- Dark recess behind the scanner slot in a robot's white front cover. It hides the inside and lets a laser scanner look ahead and to both sides.
- Datum: the cover's foremost face, the centre line, the floor.
- Cover: 4 mm ABS, flat to ±111 mm, then bent at an outside radius of 160 into cheeks swept back 37°, and at 45 into the flanks. These are at ±285 at the cover's rear edge, 226 mm behind the datum, and close in by 2° toward the front. The liner lies against its inside.
- Slot: 554 mm wide, from 502 to 580 mm high; beyond ±175 its lower edge rises to 528.
- Scanner: 77 mm wide, 520 to 559 mm high, its axis 47 mm behind the datum. It stands on a 3 mm tongue that comes in from behind. The cover comes off forward, past it.
- Two floor sensors with 22 mm threaded barrels look forward through the slot and 35° down, one on each side. They weigh 40 g each.
- Room behind: to 120 mm from the datum, but at the middle, below the tongue, only to 113, where the scanner's bracket begins.
- Splashes. 200 a year; tools must be cheap.

The liner must follow the cover's inside and then run back as a deep pocket, so it is vacuum-formed from 3 mm black ABS over one plug. The colour is in the sheet and needs no paint.

The pocket's back wall is 92 mm behind the cover's face, 45 behind the scanner's axis, and the pocket runs out through both cheeks. So the scanner sees straight to each side and a little behind. Roof and floor have 3° of draft, and the inner corners are rounded to let the sheet stretch.

Above and below, the liner reaches 18 mm past the slot, which gives the adhesive a land behind the cover.

The scanner comes through a routed window of 83 × 51 mm, with 3 mm to spare on each side, so the cover lifts off without touching it. Two 22.5 mm holes in the back wall, at ±215 mm and 558 high, take the floor sensors. From there their beams pass over the slot's lower edge.

The model, in build123d:

```python
"""Slot liner. The front faces -y: the cover's foremost face lies at y = -335, the centre line at x = 0 and the floor at z = 0."""

import functools
import math
from build123d import *

SIDES = (1, -1)
WALL, THIN_WALL, DRAFT, TRAY_DRAFT = 4, 3, 2, 3  # formed covers
BUTTON_HOLE = 22.5
TOWER_X = 285
FACE_Y = -335
FACE_BACK = -109
BROW_X, BROW_R, CHEEK, CHEEK_R = 165, 160, 37, 45  # flat front, cheeks swept back by CHEEK degrees
WINDOW_R = 5
SLOT_LOW = 502
SLOT_TOP = 580
POCKET_Y, INSERT_BACK, INSERT_LAP = -243, -226, 18
LEDGE_X = 215
LEDGE_Z = 558
SCANNER = 77
SCANNER_H = 39
SCANNER_Z = 520
UP = (0, 0, 1)
FORE = (0, -1, 0)


def sin(angle):
    return math.sin(math.radians(angle))


def cos(angle):
    return math.cos(math.radians(angle))


def tan(angle):
    return math.tan(math.radians(angle))


def at(point, way=UP, x_dir=None):
    """A place whose z points along way."""
    return Location(Plane(point, x_dir=x_dir, z_dir=way))


def block(xs, ys, zs, mode=Mode.ADD):
    with Locations((sum(xs) / 2, sum(ys) / 2, sum(zs) / 2)):
        Box(abs(xs[1] - xs[0]), abs(ys[1] - ys[0]), abs(zs[1] - zs[0]), mode=mode)


def holes(places, d, reach=6):
    """Holes that go reach to each side of their places."""
    with Locations(*places):
        Cylinder(d / 2, 2 * reach, mode=Mode.SUBTRACT)


def side(angle, x, y, inset=0):
    """A side of an outline through x, y, facing angle."""
    return angle, x * cos(angle) + y * sin(angle) - inset


def outline(sides, radii):
    """An outline that is symmetric about x = 0, from its sides (front to back) and the radii between them."""
    corners = [((p * sin(b) - q * sin(a)) / sin(b - a), (q * cos(a) - p * cos(b)) / sin(b - a), r, a, b) for (a, p), (b, q), r in zip(sides, sides[1:], radii)]
    arcs = []
    for x, y, r, a, b in corners + [(-x, y, r, 180 - b, 180 - a) for x, y, r, a, b in reversed(corners)]:
        reach, half = r / cos((b - a) / 2), (a + b) / 2
        arcs.append([(x - reach * cos(half) + r * cos(t), y - reach * sin(half) + r * sin(t), 0) for t in (a, half, b)])
    return Wire([edge for arc, after in zip(arcs, arcs[1:] + arcs[:1]) for edge in (Edge.make_three_point_arc(*arc), Edge.make_line(arc[2], after[0]))])


def rounded(plane, centre, w, h, r):
    with BuildSketch(plane) as sketch:
        with Locations(centre):
            RectangleRounded(w, h, r)
    return sketch.sketch


def carve(builder, cutters, radius, back=math.inf):
    """Cuts pockets, and rounds those of their rims that lie ahead of y = back."""
    before = builder.part
    add(cutters, mode=Mode.SUBTRACT)
    fillet([edge for edge in new_edges(before, *cutters, combined=builder.part) if edge.center().Y < back], radius)


def tower_plan(inset, back, front=FACE_Y, brow=BROW_R):
    return outline([side(-90, 0, front, inset), side(CHEEK - 90, BROW_X, FACE_Y, inset), side(-DRAFT, TOWER_X, FACE_BACK, inset), side(90, 0, back)], [brow - inset, CHEEK_R - inset, 3])


@functools.cache
def liner_body(inset=0):
    mouth, closing = FACE_Y - 10, (POCKET_Y + inset - FACE_Y + 10) * tan(TRAY_DRAFT)
    low, top = SLOT_LOW - 2 - inset, SLOT_TOP + 4 + inset
    with BuildPart() as pocket:
        with BuildSketch(Plane.YZ) as section:
            Polygon((mouth, low), (POCKET_Y + inset, low + closing), (POCKET_Y + inset, top - closing), (mouth, top), align=None)
            fillet(section.vertices().group_by(Axis.X)[-1], 6 + inset)
        extrude(amount=300, both=True)
    with BuildPart() as liner:
        extrude(Face(Pos(0, 0, SLOT_LOW - 30 - inset) * tower_plan(WALL + inset, INSERT_BACK + 20 + inset)), SLOT_TOP - SLOT_LOW + 60 + 2 * inset, dir=UP)
        carve(liner, [pocket.part], 7 - inset)
    return liner.part


def scanner_window():
    return rounded(Plane.XZ, (0, SCANNER_Z + SCANNER_H / 2 - 2), SCANNER + 6, SCANNER_H + 12, WINDOW_R)


LINER_HOLES = [at((s * LEDGE_X, POCKET_Y, LEDGE_Z), FORE, (1, 0, 0)) for s in SIDES]

with BuildPart() as liner:
    add(liner_body())
    add(liner_body(THIN_WALL), mode=Mode.SUBTRACT)
    block((-300, 300), (-400, INSERT_BACK), (SLOT_LOW - INSERT_LAP, SLOT_TOP + INSERT_LAP), Mode.INTERSECT)
    extrude(scanner_window(), amount=400, dir=FORE, mode=Mode.SUBTRACT)
    holes(LINER_HOLES, BUTTON_HOLE, 4)

result = liner.part
```
